Four small bevel gears let the rear wheels of a radio-controlled buggy turn at different speeds. This is one of them.

- It spins on a 2.5 mm steel pin that points outward from the differential's centre.
- It meshes on both sides with a 20-tooth bevel gear whose axis is at right angles to the pin: module 0.8, 25° pressure angle, teeth thinned for a 10-tooth mate. The faces of those teeth lie between 5.5 and 7.6 mm from their own axis.
- The housing gives it a pocket 10 mm wide, with a flat outer wall 9.45 mm from the centre. That wall takes the outward thrust.
- Each tooth contact carries about 38 N, so the pin pushes with 76 N.
- It turns only in bends or when one wheel slips, in thick silicone fluid.
- The factory needs 80,000 a year.

Ten teeth is few, and standard ones would be thin at the root. The profile is therefore shifted outward by a quarter of the module, to match the thinned teeth of the mate.

The gear is 9.4 mm across, which fits the 10 mm pocket, and 3.7 mm long. Its flat back lies 9.4 mm from the centre, 0.05 mm from the wall, so the wall keeps it in mesh without a separate washer. The price is that the back rubs directly on the housing.

The plain bore is 2.6 mm, for a free fit on the pin. The bearing pressure is 76 / (2.5 × 3.7) = 8 MPa, low for slow, lubricated steel, so it needs no bush.

Metal injection moulding suits 80,000 small toothed parts: teeth, bore and back come out in one pull along the axis. The material is 42CrMo4, hardened for the teeth.

The part in CadQuery (millimetres):

```python
"""Planet gear."""

from math import acos, atan2, cos, degrees, hypot, pi, radians, sin, tan
import cadquery as cq

SIDES = (1, -1)
BEVEL_MODULE = 0.8
SUN = 20
PLANET = 10
SPIDER_D = 2.5
PLANET_BACK = 9.4


def at(frame, *point):
    return cq.Vector(*(frame * cq.Location(cq.Vector(*point))).toTuple()[0])


def polar(r, angle):
    return cq.Vector(r * cos(radians(angle)), r * sin(radians(angle)), 0)


def turned(points):
    """Revolves an outline of (radius, z) about Z."""
    return cq.Workplane("XZ").polyline(points).close().revolve(360, (0, 0, 0), (0, 1, 0))


def flank(teeth, module, backlash, pressure=20, shift=0.0):
    """(radius, half the tooth's angle) of an involute, from root to tip."""
    pitch, alpha = teeth * module / 2, radians(pressure)
    base, involute = pitch * cos(alpha), lambda a: tan(a) - a
    radii = [pitch + module * (k + shift) for k in (-1.25, -0.35, 0.3, 1)]
    half = (pi / 2 + 2 * shift * tan(alpha) - backlash / module) / teeth + involute(alpha)
    return [(r, degrees(half - involute(acos(min(base / r, 1))))) for r in radii]


def bevel_gaps(body, count, mate, shift):
    """Cuts straight bevel teeth that run to the origin; a gap lies on +x."""
    angle = atan2(count, mate)
    virtual, cone = count / cos(angle), BEVEL_MODULE * hypot(count, mate) / 2
    pitch_point = cq.Vector(virtual * BEVEL_MODULE / 2, 0, 0)
    side = [polar(r, 180 / virtual - a) - pitch_point for r, a in flank(virtual, BEVEL_MODULE, 0.1, 25, shift)]
    side[-1] += (side[-1] - side[-2]) * 0.3
    tilt = cq.Location(cq.Vector(0, 0, 0), cq.Vector(0, 1, 0), degrees(angle))
    gap = [at(tilt, p.x, s * p.y, cone) for s in SIDES for p in side[::s]]
    inner, outer = [p * 0.4 for p in gap], [p * 1.4 for p in gap]
    walls = [(inner[k - 1], inner[k], outer[k], outer[k - 1]) for k in range(len(gap))]
    faces = [cq.Face.makeFromWires(cq.Wire.makePolygon(corners, close=True)) for corners in (inner, outer, *walls)]
    cutter = cq.Workplane(obj=cq.Solid.makeSolid(cq.Shell.makeShell(faces)))
    for k in range(count):
        body = body.cut(cutter.rotate((0, 0, 0), (0, 0, 1), k * 360 / count))
    return body


gear = turned([(SPIDER_D / 2 + 0.05, 5.7), (3.5, 5.7), (4.65, 7.6), (4.7, PLANET_BACK), (SPIDER_D / 2 + 0.05, PLANET_BACK)])
result = bevel_gaps(gear, PLANET, SUN, 0.25)
```
